Four reagent tubes ride above a row of dispensing valves, and this part carries them. Datum: top face, rear edge, middle; y forward, z up.

- Four caps, 54 mm apart in a row at y 33. Each has a 36 mm shoulder over a 34.2 mm spigot, 4 mm deep.
- Tubes, 30 mm across, hang to z -102; their last 17 mm taper.
- Valve block: 80 mm wide, y -10 to 9, z -143 to -111, with M3 threads in both sides at y -2, z -136 and -121.
- The head's face lies at y -18; nozzle tips end at z -149.5.
- Load: 0.25 kg of reagent. If the axis stalls, 60 N to the rear on the front edge at x -81.
- Must come off without tools for washing; solvent spills.
- 30 a year.

Spills and washing call for 304 stainless, and one folded blank has no seams to trap liquid. The table is 204 × 54 mm. Its four 34.6 mm holes drop over the cap spigots and leave 3.7 mm of rim at the edges.

The legs stand at the rear, behind the tubes. Level with the tapered tube ends they step forward by 17 mm, so that two ears can fold back along the valve block's sides. The ears go on with 0.5 mm a side, and thumb screws spring them in.

A stall decides the thickness. From the load to the top of the ears is 112 mm, so the near leg may see 6.7 N m. At 20 × 3 mm it has 30 mm³, or 224 MPa if it takes everything. That is about the yield of 304, so it needs a load test; 2 mm sheet would see 504 MPa. The back also has three 25 mm windows.

The part in OpenSCAD (millimetres):

```openscad
// Shelf. Carries the reagent caps, on two legs whose ears clasp the valve holder. Origin: top face, rear face, middle.

$fn = 96;
eps = 0.01;

function spaced(count, pitch, middle = 0) =
    [for (k = [0 : count - 1]) middle + (k - (count - 1) / 2) * pitch];

CLEARANCE = 3.4;  // M3
FOLD_PLAY = 0.5;
HOLDER_W = 80;
HOLDER_Z = 179;
THUMB_SCREWS = [[409, 186], [409, 201]];
SHELF_Y = 411;
SHELF_Z = 322;
SHELF_W = 204;
SHELF_DEPTH = 54;
SHELF_T = 3;
SHELF_R = 4;
SHELF_LEGS = [60, 80];
SHELF_APRON = 16;
SHELF_ARCH = 51;
SHELF_KNEE = 89;
SHELF_JOGGLE = 17;
SHELF_WINDOWS = [for (x = spaced(3, 54)) [x, -26.5]];
SHELF_WINDOW_D = 25;
EAR_H = 30;
EAR_END = -8;
CAP_Y = 444;
CAPS_X = spaced(4, 54);
CAP_SPIGOT = 34.2;

function unit(v) = v / norm(v);

// The arc of radius r that rounds corner b between its neighbours a and c.
function arc(a, b, c, r) =
    let (
        u = unit(a - b),
        v = unit(c - b),
        half = acos(u * v) / 2,
        middle = b + unit(u + v) * r / sin(half),
        first = b + u * r / tan(half) - middle,
        start = atan2(first.y, first.x),
        sweep = sign(cross(b - a, c - b)) * (180 - 2 * half),
        n = ceil($fn * abs(sweep) / 360)
    )
    [for (k = [0 : n]) let (w = start + sweep * k / n) middle + r * [cos(w), sin(w)]];

// A closed shape through corners [u, v, radius].
module outline(corners) {
    n = len(corners);
    ring = [for (c = corners) [c[0], c[1]]];
    polygon([
        for (k = [0 : n - 1])
            each corners[k][2] > 0
                ? arc(ring[(k + n - 1) % n], ring[k], ring[(k + 1) % n], corners[k][2])
                : [ring[k]]
    ]);
}

// The corners of the right half, and their mirror images.
function symmetric(half) = concat(
    half,
    [for (k = [len(half) - 1 : -1 : 0]) [-half[k][0], half[k][1], half[k][2]]]
);

// The corners along one side of a folded sheet: 1 is left of the line, -1 is right.
function fold_side(line, thickness, radius, side) =
    let (last = len(line) - 1)
    [for (k = [0 : last])
        let (
            come = k > 0 ? unit(line[k] - line[k - 1]) : unit(line[1] - line[0]),
            go = k < last ? unit(line[k + 1] - line[k]) : come,
            mitre = [-come.y - go.y, come.x + go.x] / (1 + come * go) * thickness / 2,
            turn = cross(come, go),
            corner = line[k] + mitre * side
        )
        [corner.x, corner.y,
         abs(turn) < 1e-6 ? 0 : turn * side > 0 ? radius : radius + thickness]
    ];

// The section of a sheet whose middle follows line, bent at the given inside radius.
module folded(line, thickness, radius) {
    right = fold_side(line, thickness, radius, -1);
    outline(concat(
        fold_side(line, thickness, radius, 1),
        [for (k = [len(right) - 1 : -1 : 0]) right[k]]
    ));
}

t = SHELF_T;
inner = SHELF_LEGS[0];
outer = SHELF_LEGS[1];
bottom = HOLDER_Z - SHELF_Z;
ear_x = HOLDER_W / 2 + FOLD_PLAY + t / 2;
foot_y = t / 2 + SHELF_JOGGLE;
ankle = bottom + EAR_H;
heel = ear_x + 2 * t;

side_view = [
    [SHELF_DEPTH, -t / 2],
    [t / 2, -t / 2],
    [t / 2, -SHELF_KNEE],
    [foot_y, -SHELF_KNEE - SHELF_JOGGLE],
    [foot_y, bottom]
];
rear_view = [
    [SHELF_W / 2, eps, 0],
    [SHELF_W / 2, -SHELF_APRON, 7],
    [outer, -SHELF_APRON, 8],
    [outer, ankle, 4],
    [outer - 24, bottom, 4],
    [heel, bottom, 0],
    [heel, ankle, 0],
    [inner, ankle, 2],
    [inner, -SHELF_ARCH, 12]
];

module sheet() {
    intersection() {
        rotate([90, 0, 90])
            linear_extrude(SHELF_W + 2 * eps, center = true)
                folded(side_view, t, SHELF_R);
        translate([0, SHELF_DEPTH + eps, 0])
            rotate([90, 0, 0])
                linear_extrude(SHELF_DEPTH + 2 * eps)
                    outline(symmetric(rear_view));
        translate([0, 0, bottom - eps])
            linear_extrude(-bottom + 2 * eps)
                outline(symmetric([[SHELF_W / 2, -eps, 0], [SHELF_W / 2, SHELF_DEPTH, 6]]));
    }
}

module ears() {
    for (side = [-1, 1])
        translate([0, 0, bottom])
            linear_extrude(EAR_H)
                folded([[side * (heel + eps), foot_y], [side * ear_x, foot_y], [side * ear_x, EAR_END]],
                       t, SHELF_R);
}

difference() {
    union() {
        sheet();
        ears();
    }

    for (p = THUMB_SCREWS)
        translate([-SHELF_W / 2 - eps, p[0] - SHELF_Y, p[1] - SHELF_Z])
            rotate([0, 90, 0])
                cylinder(d = CLEARANCE, h = SHELF_W + 2 * eps);

    for (p = SHELF_WINDOWS)
        translate([p[0], -eps, p[1]])
            rotate([-90, 0, 0])
                cylinder(d = SHELF_WINDOW_D, h = t + 2 * eps);

    for (x = CAPS_X)
        translate([x, CAP_Y - SHELF_Y, -t - eps])
            cylinder(d = CAP_SPIGOT + 0.4, h = t + 2 * eps);
}
```
